- First reduction gear after the motor of a servo: up to 2,750 rpm and 8 mN·m.
- Datum: axis, z 0 at the lower end, which runs on a fixed pad 3.2 mm across.
- Turns on a fixed 1.2 mm steel pin.
- Motor pinion, metal: 9 teeth, module 0.3, 20°, shift +0.4, centres 8.85, z -1.2 to 1.3; reduction 50:9.
- Next wheel: 50 teeth, module 0.3, 20°, shift -0.4, centres 9.0, z 1.7 to 3.2; reduction 5.
- A slower gear stands on its upper end at z 3.6.
- The output gear's hub, 7.8 mm across, turns 10.925 mm away from z 2.1 upward.
- Greased, quiet running wanted. 300,000 needed yearly.

Two rows of teeth on one bore do the job: 50 below for the motor, 10 above for the next wheel. The load on the large wheel is small, 8 mN·m / 7.5 mm = 1.1 N on the teeth, so 1.2 mm of face is enough. A wheel this thin also stays below the output hub, which it overlaps by 0.7 mm seen from above.

The upper pinion fills the height up to z 3.6, where its end carries the gear above. It is shifted outward by 0.4 module against undercut, which also leaves 0.63 mm between its roots and the bore.

Moulded acetal is quiet against a metal motor pinion and needs no bush on the steel pin. The bore is 1.22 mm, with a small lead-in below for the pin. Both rows lie in one half of the mould, so they stay concentric.

The model, in CadQuery:

```python
"""First gear."""

from math import acos, cos, pi, radians, sin, tan
import cadquery as cq

SMALL_LEAD_IN = 0.15
MESHES = [(0.3, 9, 50, 0.4, 20), (0.3, 10, 50, 0.4, 20), (0.4, 10, 35, 0.25, 25), (0.475, 12, 34, 0.25, 25)]
BACKLASH = (0.05, 0.05, 0.02, 0.01)
FACES = (1.2, 1.5, 2.6, 4.4)
FIRST_Z = 22.2
THIRD_Z = 25.8
PIN_BORE = 1.22


def teeth(module, count, shift, pressure_angle, backlash, phase):
    """An involute gear's outline with round roots; a tooth is centred at the angle phase."""
    angle, pitch_r = radians(pressure_angle), module * count / 2
    base_r, tip_r, root_r = pitch_r * cos(angle), pitch_r + module * (1 + shift), pitch_r - module * (1.25 - shift)
    thick = module * (pi / 2 + 2 * shift * tan(angle)) - backlash

    def half(r):
        roll = acos(min(base_r / r, 1))
        return thick / (2 * pitch_r) + tan(angle) - angle - tan(roll) + roll

    def at(r, a):
        return (r * cos(a), r * sin(a))

    foot_r = root_r + module / 4
    start_r = max(base_r, foot_r)
    radii = [start_r + (tip_r - start_r) * (k / 4) ** 1.5 for k in range(5)]
    step = 2 * pi / count
    outline = cq.Workplane("XY").moveTo(*at(foot_r, radians(phase) - half(start_r)))
    for k in range(count):
        mid = radians(phase) + k * step
        rising = [at(r, mid - half(r)) for r in radii]
        falling = [at(r, mid + half(r)) for r in reversed(radii)]
        if foot_r < base_r:
            outline = outline.lineTo(*rising[0])
        outline = (
            outline.spline(rising[1:], includeCurrent=True)
            .threePointArc(at(tip_r, mid), falling[0])
            .spline(falling[1:], includeCurrent=True)
        )
        if foot_r < base_r:
            outline = outline.lineTo(*at(foot_r, mid + half(start_r)))
        outline = outline.threePointArc(at(root_r, mid + step / 2), at(foot_r, mid + step - half(start_r)))
    return outline.close()


def pinion_teeth(stage):
    """The pinion of a mesh; a tooth points along +x."""
    module, count, _, shift, pressure_angle = MESHES[stage]
    return teeth(module, count, shift, pressure_angle, 0, 0)


def wheel_teeth(stage, toward):
    """The wheel of a mesh, with a gap at the angle where its pinion stands; it carries the backlash."""
    module, _, count, shift, pressure_angle = MESHES[stage]
    return teeth(module, count, -shift, pressure_angle, BACKLASH[stage], toward + 180 / count)


# Lowest on the steel pin
height = THIRD_Z - FIRST_Z
result = (
    wheel_teeth(0, 180)
    .extrude(FACES[0])
    .union(pinion_teeth(1).extrude(height))
    .faces("<Z")
    .workplane(origin=(0, 0, 0))
    .cskHole(PIN_BORE, PIN_BORE + 2 * SMALL_LEAD_IN, 90)
)
```
